A crankshaft in a cycloidal reducer turns at 600 rpm and makes two discs orbit in opposite phase. Heights are from the plane between the discs.

- Discs: one from 0.05 to 8.95 mm, one from -0.05 to -8.95 mm, each to orbit 1.3 mm. Each has a 36 mm bore and fourteen caged 6 × 8 mm rollers, which run directly on this part with 0.003 mm of play. Load: 4.4 kN on average at rated torque, peaks of about 28 kN in emergencies.
- Tapered bearings: 15 mm bore, from 10.25 to 21.25 mm on both sides, pressed on, with a 1.25 mm washer inside each.
- Gear: hub from 33.8 to 40.2 mm, between two DIN 471 15 × 1 rings. Internal spline with 10 teeth, module 1.25, 20°, profile shift 1.05, between 12.5 and 15.2 mm; almost no play. Torque up to 32 N m.
- Upper end: below 44.5 mm.
- 60,000 a year.

Rollers run on the eccentrics, so their surface must be as hard as a bearing race over a tough core: 16MnCr5, carburised and ground. A collar is upset on wire, which saves turning the whole length down from the eccentrics' size.

Each eccentric is 36 - 2 × 6 - 0.003 = 23.997 mm in diameter. The two are offset 1.3 mm to opposite sides. At the narrow side 2.9 mm of flat shoulder still stands above the journal to back the washer. The journals are 15.016 mm for a press fit.

Rounded undercuts beside the eccentrics, and a groove between them, let the grinding wheel run out. Centre holes at both ends carry the crank during grinding.

The spline is hobbed with 0.005 mm of play, then gauged after hardening and paired with a gear. Below it an 11.8 mm neck gives the hob its run-out. At 32 N m the neck sees 16 × 32,000 / (π × 11.8³) = 99 MPa of shear.

The model, in CadQuery:

```python
"""Crankshaft."""

from math import acos, cos, degrees, pi, radians, sin, tan
import cadquery as cq

LENGTH = 76
LEAD = 0.5  # lead-in of bores, seats and shaft ends
BREAK = 0.3
DRILL_POINT = 140
THROW = 1.3
DISC_BORE = 36
BAND_W = 18
BAND_Z = BAND_W / 2
TAPER_ID = 15
ROLLER_D = 6
ROLLER_PLAY = 0.003  # radial clearance of a roller set
CONE_PRESS = 0.016
GEAR_GROOVE_D = 14.3
GEAR_GROOVE_W = 1.1
MID = 31.5  # from the foot of the 76 mm reducer up to the plane between the discs, which is Z = 0 here
FACE_Z = LENGTH - MID
PRESSURE_ANGLE = 20
GEAR_T = 7
GEAR_SUNK = 4
GEAR_Z = FACE_Z - GEAR_SUNK - GEAR_T
DISH_DEPTH = 0.3
HUB_UNDER, HUB_TOP = GEAR_Z + DISH_DEPTH, GEAR_Z + GEAR_T - DISH_DEPTH
ECCENTRIC_D = DISC_BORE - 2 * ROLLER_D - ROLLER_PLAY
JOURNAL_D, JOURNAL_Z = TAPER_ID + CONE_PRESS, 22  # n5
UNDERCUT_R, UNDERCUT_DEPTH = 0.5, 0.2  # rounded run-out of the grinding wheel
WAIST_D = ECCENTRIC_D - 2 * (THROW + UNDERCUT_DEPTH)  # the run-out between the eccentrics
CRANK_SUNK = 0.5
CRANK_TOP = FACE_Z - CRANK_SUNK
SPLINE_MODULE, SPLINE_TEETH, SPLINE_SHIFT, SPLINE_D = 1.25, 10, 1.05, 14.9  # involute spline 15 x 10 x 1.25
SPLINE_ROOT_D = SPLINE_MODULE * (SPLINE_TEETH + 2 * SPLINE_SHIFT - 2.5)
SPLINE_Z = GEAR_Z - GEAR_GROOVE_W - 1
SPLINE_PLAY = 0.005  # as hobbed; once hardened, each spline is gauged and paired with a gear for a push fit
NECK_D, NECK_R = SPLINE_ROOT_D - 0.2, 1  # room for the hob to run out
HUB_MAJOR_D = 15.2
CENTRE_MOUTH, CENTRE_PILOT, CENTRE_DEPTH, CENTRE_ANGLE = 5, 2.5, 5, 60  # the crank is ground between centres


def polar(r, angle):
    return (r * cos(radians(angle)), r * sin(radians(angle)))


def point_length(d):
    return d / 2 / tan(radians(DRILL_POINT / 2))


def turned(*corners):
    """A closed outline of (radius, height) corners, revolved about Z."""
    return cq.Workplane("XZ").polyline(corners).close().revolve(360, (0, 0, 0), (0, 1, 0))


def involute_outline(workplane, module, teeth, tip_d, root_d, shift=0.0, backlash=0.0):
    """Involute teeth, with a tooth on +X."""
    pitch, alpha = 360 / teeth, radians(PRESSURE_ANGLE)
    base_r = module * teeth / 2 * cos(alpha)
    thickness = module * (pi / 2 + 2 * shift * tan(alpha)) - backlash

    def half_angle(r):
        roll = acos(base_r / r)
        return degrees(thickness / (module * teeth) + tan(alpha) - alpha - tan(roll) + roll)

    foot_r = root_d / 2
    radii = [foot_r + (tip_d / 2 - foot_r) * k / 4 for k in range(5)]
    outline = workplane.moveTo(*polar(foot_r, -half_angle(foot_r)))
    for k in range(teeth):
        turn = k * pitch
        rising = [polar(r, turn - half_angle(r)) for r in radii]
        falling = [polar(r, turn + half_angle(r)) for r in reversed(radii)]
        outline = (
            outline.spline(rising[1:], includeCurrent=True)
            .threePointArc(polar(tip_d / 2, turn), falling[0])
            .spline(falling[1:], includeCurrent=True)
            .threePointArc(polar(foot_r, turn + pitch / 2), polar(foot_r, turn + pitch - half_angle(foot_r)))
        )
    return outline.close()


journal, shank, groove = JOURNAL_D / 2, SPLINE_D / 2, GEAR_GROOVE_D / 2
cone_depth = (CENTRE_MOUTH - CENTRE_PILOT) / 2 / tan(radians(CENTRE_ANGLE / 2))
centre_hole = [(CENTRE_MOUTH / 2, 0), (CENTRE_PILOT / 2, cone_depth), (CENTRE_PILOT / 2, CENTRE_DEPTH),
               (0, CENTRE_DEPTH + point_length(CENTRE_PILOT))]

crank = turned(*[(r, depth - JOURNAL_Z) for r, depth in reversed(centre_hole)],
               (journal - LEAD, -JOURNAL_Z), (journal, LEAD - JOURNAL_Z), (journal, JOURNAL_Z - LEAD),
               (journal - LEAD, JOURNAL_Z), (NECK_D / 2, JOURNAL_Z), (NECK_D / 2, SPLINE_Z), (shank, SPLINE_Z),
               (shank, CRANK_TOP - BREAK), (shank - BREAK, CRANK_TOP),
               *[(r, CRANK_TOP - depth) for r, depth in centre_hole])
crank = crank.edges("%CIRCLE").filter(lambda e: abs(e.radius() - NECK_D / 2) < BREAK).fillet(NECK_R)

for z in (BAND_Z + UNDERCUT_R, -BAND_Z - UNDERCUT_R):
    undercut = (
        cq.Workplane("XZ")
        .moveTo(journal + UNDERCUT_R - UNDERCUT_DEPTH, z)
        .circle(UNDERCUT_R)
        .revolve(360, (0, 0, 0), (0, 1, 0))
    )
    crank = crank.cut(undercut)

for side in (1, -1):
    eccentric = (
        cq.Workplane("XY")
        .moveTo(side * THROW, 0)
        .circle(ECCENTRIC_D / 2)
        .extrude(side * BAND_Z)
        .faces(">Z" if side > 0 else "<Z")
        .chamfer(BREAK)
    )
    crank = crank.union(eccentric)

waist = (
    cq.Workplane("XZ")
    .moveTo(WAIST_D / 2 + ECCENTRIC_D / 4, 0)
    .slot2D(ECCENTRIC_D / 2, 2 * UNDERCUT_R)
    .revolve(360, (0, 0, 0), (0, 1, 0))
)
crank = crank.cut(waist)

spline_gaps = involute_outline(
    cq.Workplane("XY", origin=(0, 0, SPLINE_Z)).circle(SPLINE_D),
    SPLINE_MODULE, SPLINE_TEETH, HUB_MAJOR_D, SPLINE_ROOT_D, SPLINE_SHIFT, SPLINE_PLAY,
).extrude(CRANK_TOP - SPLINE_Z)
crank = crank.cut(spline_gaps)

for z in (HUB_UNDER - GEAR_GROOVE_W, HUB_TOP):
    crank = crank.cut(turned((groove, z), (SPLINE_D, z), (SPLINE_D, z + GEAR_GROOVE_W), (groove, z + GEAR_GROOVE_W)))

result = crank
```
